Propane for a cutting torch enters through a hose at the top of this part, is regulated by a needle, and leaves into the torch's valve body below. 300 are needed each year.

Datum: the vertical axis, and the valve body's top face as z = 0.

- Below: a socket in the brass body, 10 mm in diameter and 4 mm deep, with a central 3 mm passage. Permanent, gas-tight joint.
- Above: a brass hose union with an 8.94 mm spigot, 4 mm long, seated on a face at z = 25. Also permanent.
- Needle: horizontal axis at z = 13, with a 60° point that shuts on the edge of a 2.5 mm hole. Its gland has an M10 x 1 thread and seals with a 13.5 mm washer on a face 14 mm out from that edge.
- Gas pressure is 0.5 bar.
- Someone may tug the hose sideways with 50 N, at z = 61.
- Outdoor use and rough handling.

A leak here feeds a fire, so the body is forged in CW617N: dense metal without casting pores, which also machines and brazes well. It is drilled from three sides.

The shape is a 13.5 mm neck with a 17 mm ball where the passages meet, and a 14 mm boss for the gland. That leaves 2 mm of brass outside the M10 thread.

The needle's seat lies 1.5 mm off the axis. Gas comes down a 2.5 mm hole at x = 3 into the 9 mm chamber, passes the seat and leaves by a 2.8 mm hole at x = -2. About 2 mm of metal separates chamber and outlet. A 7 mm recess in the lower spigot connects that offset hole to the body's central passage.

The spigot is 9.94 mm, for a braze gap of 0.03 mm all round. The hose tug bends it with 50 N x 61 mm = 3.05 N m, or 35 MPa beside the offset hole. The upper socket is 5 mm deep, 1 mm more than the union needs.

The part in build123d (millimetres):

```python
"""Fuel valve. The valve body's top face, z = 0 in the brief, lies at z = 270 here."""

import math
from collections import namedtuple
from functools import cache
from build123d import *

UP = (0, 0, 1)
DOWN = (0, 0, -1)
RIGHT = (1, 0, 0)
COARSE = {2: 0.4, 3: 0.5, 4: 0.7, 5: 0.8, 6: 1, 8: 1.25, 10: 1.5, 12: 1.75}
DRAFT = 1.3
STOCK = 1.5
CAST_EDGE = 1.5
LEAD = 0.5
BRAZE_GAP = 0.06
SEAL_LEAD = 0.4
BODY_TOP_Z = 270
VALVE_BOSS_D = 14
FUEL_Z = 283
FUEL_SEAT = 1.5
FUEL_TOP_Z = 295
FUEL_SPIGOT_D = 10
FUEL_NECK_D = 13.5
FUEL_BALL_D = 17
VALVE_DEPTH = 14
SEAT_D = 2.5
SOCKET_D = 9
SOCKET_DEPTH = 4
Holes = namedtuple("Holes", "kind d depth at way through pitch", defaults=(DOWN, False, None))
BASED = (Align.CENTER, Align.CENTER, Align.MIN)


def facing(at, way):
    """A place whose z points along way."""
    return Location(Plane(at, z_dir=way))


def rod(d, length, at, way=UP, mode=Mode.ADD):
    with Locations(facing(at, way)):
        Cylinder(d / 2, length, align=BASED, mode=mode)


def block(xs, ys, zs, mode=Mode.ADD):
    with Locations((min(xs), min(ys), min(zs))):
        Box(abs(xs[1] - xs[0]), abs(ys[1] - ys[0]), abs(zs[1] - zs[0]), align=Align.MIN, mode=mode)


def outline(plane, *corners):
    """A polygon; a third number rounds that corner."""
    with BuildSketch(plane) as sketch:
        Polygon(*[c[:2] for c in corners], align=None)
        for c in corners:
            if len(c) > 2:
                fillet(sketch.vertices().sort_by_distance(c[:2])[0], c[2])
    return sketch.sketch


def boss(d, length, at, way, edge=CAST_EDGE):
    """A round forged boss that lies in the parting, with drafted ends."""
    cone = d / 2 * math.tan(math.radians(2 * DRAFT))
    with BuildPart() as body:
        revolve(outline(Plane.XZ, (0, -cone), (d / 2, 0, edge), (d / 2, length, edge), (0, length + cone)))
    return facing(at, way) * body.part


def tap_drill(holes):
    """Diameter and depth of the hole that the tap cuts into."""
    pitch = holes.pitch or COARSE[holes.d]
    return math.ceil(round((holes.d - pitch) * 10, 3)) / 10, holes.depth + (0 if holes.through else 2.5 * pitch)


def cutter(holes):
    """One of these holes as a solid, along +z from its mouth; a seat has a lead-in, a blind hole the drill's point."""
    r, depth, over = holes.d / 2, holes.depth, 0.01
    side = [(r, -over), (r, depth)]
    if holes.kind in ("ream", "bore"):
        side = [(r + LEAD + over, -over), (r, LEAD), (r, depth)]
    if holes.kind == "seal":
        side = [(r + SEAL_LEAD, -over), (r, SEAL_LEAD / math.tan(math.radians(30))), (r, depth)]
    if holes.kind == "sink":
        head = 2.24 * math.floor(holes.d - 0.3) / 2
        side = [(head + over, -over), (r, head - r), (r, depth)]
    if holes.kind == "tap" and not holes.through:
        core, deep = tap_drill(holes)
        side += [(core / 2, depth), (core / 2, deep)]
    if holes.kind in ("ream", "seal") and not holes.through:
        side += [(r - 0.1, depth), (r - 0.1, depth + 1)]
    point = 0 if holes.through or holes.kind in ("flat", "bore") else 0.6 * side[-1][0]
    with BuildPart() as tool:
        revolve(outline(Plane.XZ, (0, -over), *side, (0, side[-1][1] + point)))
    return tool.part


def drill(*sets):
    add([facing(at, holes.way) * cutter(holes) for holes in sets for at in holes.at], mode=Mode.SUBTRACT)


def valve_holes(seat, way, beyond):
    """The chamber, thread and seat of a needle valve; way points out along its stem."""
    mouth, inward = [tuple(Vector(seat) + Vector(way) * VALVE_DEPTH)], tuple(-Vector(way))
    return [Holes("flat", 9, VALVE_DEPTH, mouth, inward), Holes("tap", 10, 6.5, mouth, inward, False, 1), Holes("drill", SEAT_D, beyond, [tuple(seat)], inward)]


FUEL_VALVE = (FUEL_SEAT, 0, FUEL_Z)
FUEL_IN_X, FUEL_OUT_X = 3, -2
FUEL_VALVE_HOLES = valve_holes(FUEL_VALVE, RIGHT, FUEL_SEAT - FUEL_OUT_X)
FUEL_TOP_HOLES = [Holes("flat", SOCKET_D, SOCKET_DEPTH + 1, [(0, 0, FUEL_TOP_Z)]), Holes("drill", 2.5, 4, [(FUEL_IN_X, 0, FUEL_TOP_Z - SOCKET_DEPTH - 1)])]
FUEL_LOW_HOLES = [Holes("flat", 7, 2, [(0, 0, BODY_TOP_Z - SOCKET_DEPTH)], UP),
                  Holes("drill", 2.8, FUEL_Z + 1.5 - BODY_TOP_Z + SOCKET_DEPTH - 2, [(FUEL_OUT_X, 0, BODY_TOP_Z - SOCKET_DEPTH + 2)], UP)]


@cache
def fuel_valve_forging():
    low = BODY_TOP_Z - SOCKET_DEPTH - STOCK
    with BuildPart() as valve:
        add(boss(FUEL_NECK_D, FUEL_TOP_Z + STOCK - low, (0, 0, low), UP, 1))
        with Locations((0, 0, FUEL_Z)):
            Sphere(FUEL_BALL_D / 2)
        add(boss(VALVE_BOSS_D, VALVE_DEPTH + 1, FUEL_VALVE, RIGHT, 1))
    return valve.part


with BuildPart() as valve:
    add(fuel_valve_forging())
    block((-10, FUEL_SEAT + VALVE_DEPTH), (-10, 10), (BODY_TOP_Z, FUEL_TOP_Z), Mode.INTERSECT)
    rod(FUEL_SPIGOT_D - BRAZE_GAP, SOCKET_DEPTH, (0, 0, BODY_TOP_Z), DOWN)
    drill(*FUEL_VALVE_HOLES, *FUEL_TOP_HOLES, *FUEL_LOW_HOLES)

result = valve.part
```
